- Job: carry the right end of a sheet-metal baffle above a server rack, from the inside of the front rail, and back up a foam corner pad.
- Datum: the rail's inner side and front; heights from a line 8.45 mm below the last unit's top.
- Rail: M5 threads 32 mm behind the front, at heights −57 and −22. It ends at 8.45 to 19.45, and nothing may cross its end.
- Gear ears come within 23.7 mm of the rail's side, up to 8.45. Cage nuts behind the rail's front come within 26 mm of that side.
- Baffle: back of its face 2 mm behind the front, top of its shelf at 12, M5 screw 63 mm inward at height 33.
- Pad: 6 mm foam, reaching 46 mm inward and up to 34, pressed forward by 1.8 mm against faces whose backs are 2 mm behind the front.
- Fitting: the baffle starts 10 mm low with both rail screws in, and must stop at its height by itself.
- Load: up to 135 N rearward at the baffle's screw.
- 3,000 a year.

One blank of 2 mm S235, laser cut and folded five times, does all of this. The leg lies on the rail, a step runs inward to 23 mm, just outside the gear's ears, and from there the strip rises to a web on top of the baffle's shelf. It passes beside the rail's end, not over it.

The leg's slot is 6 mm wide and 52 mm long. The two screws with their diameters take 40 mm of it, so the bracket can travel its 10 mm with 2 mm to spare. At full height the slot's lower end meets the lower screw and stops it.

A tab 30 mm wide stands up from the web for a clinch nut. The push acts 20 mm above the web: 135 × 20 / (30 × 2² / 6) = 135 MPa, under the yield of 235. Twist in the step is still to be tested. A second tab, 6.2 mm behind the front, backs the foam pad and leaves it 4.2 mm of its 6.

The part in FreeCAD (millimetres):

```python
"""Right bracket. Leg, step and web are one strip; a tab on the web carries the nut, and one on the step the corner seal."""

import FreeCAD as App
import Part
from FreeCAD import Vector

RAIL_X, RAIL_T = 267, 2  # outer side and thickness of a rail
T, BEND_R = 2, 2
BEND = BEND_R + T
RELIEF, EAR = 0.8, 8  # gap at each end of the pad tab's bend, and height of that tab's bent root
TIP_R = 2
SLOT_W, M5 = 6, 5
FOAM_W = 30
SIDE_END = 925
SHELF_Z, SHELF_D = 935, 50  # the shelf clears the last unit's top by 1.55
CROSS_NECK = 446
CROSS_SCREW_X, CROSS_SCREW_Z = 202, 958
LEG_X, LEG_END = RAIL_X - RAIL_T, -65
LEG_SCREWS, LEG_SCREW_Y = (-57, -22), 32  # two screws keep it square
LEG_SLOT_L, LEG_SLOT_END = 52, LEG_SCREWS[0] - M5 / 2  # pushed home, the slot's end meets the first screw and sets the height
STEP_X, WEB_Z = -23, SHELF_Z + T - SIDE_END  # the step keeps clear of cage nuts and slide rails
NUT_X, NUT_Z = CROSS_SCREW_X - LEG_X, CROSS_SCREW_Z - SIDE_END
NUT_TAB_W, NUT_TAB_H = 30, 29
WEB_X = NUT_X - NUT_TAB_W / 2
PAD_T, PAD_SQUEEZE, PAD_LAP = 6, 1.8, 4
PAD_X, PAD_TOP = CROSS_NECK / 2 - PAD_LAP - LEG_X, FOAM_W + PAD_LAP
PAD_TAB_Y = T + PAD_T - PAD_SQUEEZE
BRACKET_Y = PAD_TAB_Y + BEND
CLINCH_HOLE = 6.4
NUT_TAB = ((WEB_X, T), (WEB_X + NUT_TAB_W, T), NUT_TAB_H)
PAD_TAB = ((STEP_X + BEND + RELIEF, PAD_TAB_Y), (-BEND - RELIEF, PAD_TAB_Y), EAR)

X, Y, Z = Vector(1, 0, 0), Vector(0, 1, 0), Vector(0, 0, 1)


def rounded(solid, radius, axis, points):
    """Fillet the edges that run along the axis in line with the points."""
    edges = [
        e
        for e in solid.Edges
        if any(all((v.Point - p).cross(axis).Length < 1e-5 for v in e.Vertexes) for p in points)
    ]
    return solid.makeFillet(radius, edges)


def prism(corners, depth):
    """A polygon in the XZ plane, extruded along Y."""
    return Part.Face(Part.makePolygon(corners + corners[:1])).extrude(Vector(0, depth, 0))


def flange(start, end, depth):
    """A bend of 90 degrees and its leg, standing up from the flat."""
    x, y = start
    width = end[0] - x
    root = Part.makePlane(width, T, Vector(x, y, BEND))
    bend = root.revolve(Vector(x, y + BEND, BEND), X, 90)
    leg = Part.makeBox(width, T, depth - BEND, Vector(x, y, BEND))
    leg = rounded(leg, TIP_R, Y, [Vector(x, y, depth), Vector(end[0], y, depth)])
    return bend.fuse(leg)


def stepped(right, step, bottom):
    """Corners of the corner seal, or of the tab that backs it."""
    return [(STEP_X, bottom), (right, bottom), (right, PAD_TOP), (PAD_X, PAD_TOP), (PAD_X, step), (STEP_X, step)]


PAD_PLATE = stepped(-T, SHELF_Z - SIDE_END, BEND)

strip_corners = [
    Vector(x, BRACKET_Y, z)
    for x, z in (
        (0, LEG_END),
        (0, T),
        (STEP_X + T, T),
        (STEP_X + T, WEB_Z + T),
        (WEB_X, WEB_Z + T),
        (WEB_X, WEB_Z),
        (STEP_X, WEB_Z),
        (STEP_X, 0),
        (-T, 0),
        (-T, LEG_END),
    )
]
strip = prism(strip_corners, SHELF_D - BRACKET_Y)
strip = rounded(strip, BEND_R, Y, [strip_corners[i] for i in (2, 6, 8)])  # inside of the bends
strip = rounded(strip, BEND, Y, [strip_corners[i] for i in (1, 3, 7)])  # outside of the bends
strip = rounded(strip, TIP_R, X, [Vector(0, BRACKET_Y, LEG_END), Vector(0, SHELF_D, LEG_END)])
strip = rounded(strip, TIP_R, Z, [Vector(WEB_X, SHELF_D, WEB_Z)])

nut_flat = Part.makeBox(NUT_TAB_W, BRACKET_Y - T - BEND, T, Vector(WEB_X, T + BEND, WEB_Z))

plate_corners = [Vector(x, PAD_TAB_Y, z) for x, z in PAD_PLATE]
plate = rounded(prism(plate_corners, T), TIP_R, Y, plate_corners)

clinch_hole = Part.makeCylinder(CLINCH_HOLE / 2, T, Vector(NUT_X, T, NUT_Z), Y)

slot_r = SLOT_W / 2
left, right = LEG_SCREW_Y - slot_r, LEG_SCREW_Y + slot_r
low, high = LEG_SLOT_END + slot_r, LEG_SLOT_END + LEG_SLOT_L - slot_r
slot_outline = [
    Part.Arc(Vector(-T, left, high), Vector(-T, LEG_SCREW_Y, high + slot_r), Vector(-T, right, high)),
    Part.LineSegment(Vector(-T, right, high), Vector(-T, right, low)),
    Part.Arc(Vector(-T, right, low), Vector(-T, LEG_SCREW_Y, low - slot_r), Vector(-T, left, low)),
    Part.LineSegment(Vector(-T, left, low), Vector(-T, left, high)),
]
slot = Part.Face(Part.Wire([c.toShape() for c in slot_outline])).extrude(Vector(T, 0, 0))

result = (
    strip.multiFuse([nut_flat, flange(*NUT_TAB).translated(Vector(0, 0, WEB_Z)), flange(*PAD_TAB), plate])
    .removeSplitter()
    .cut(clinch_hole)
    .cut(slot)
)
Part.show(result)
```
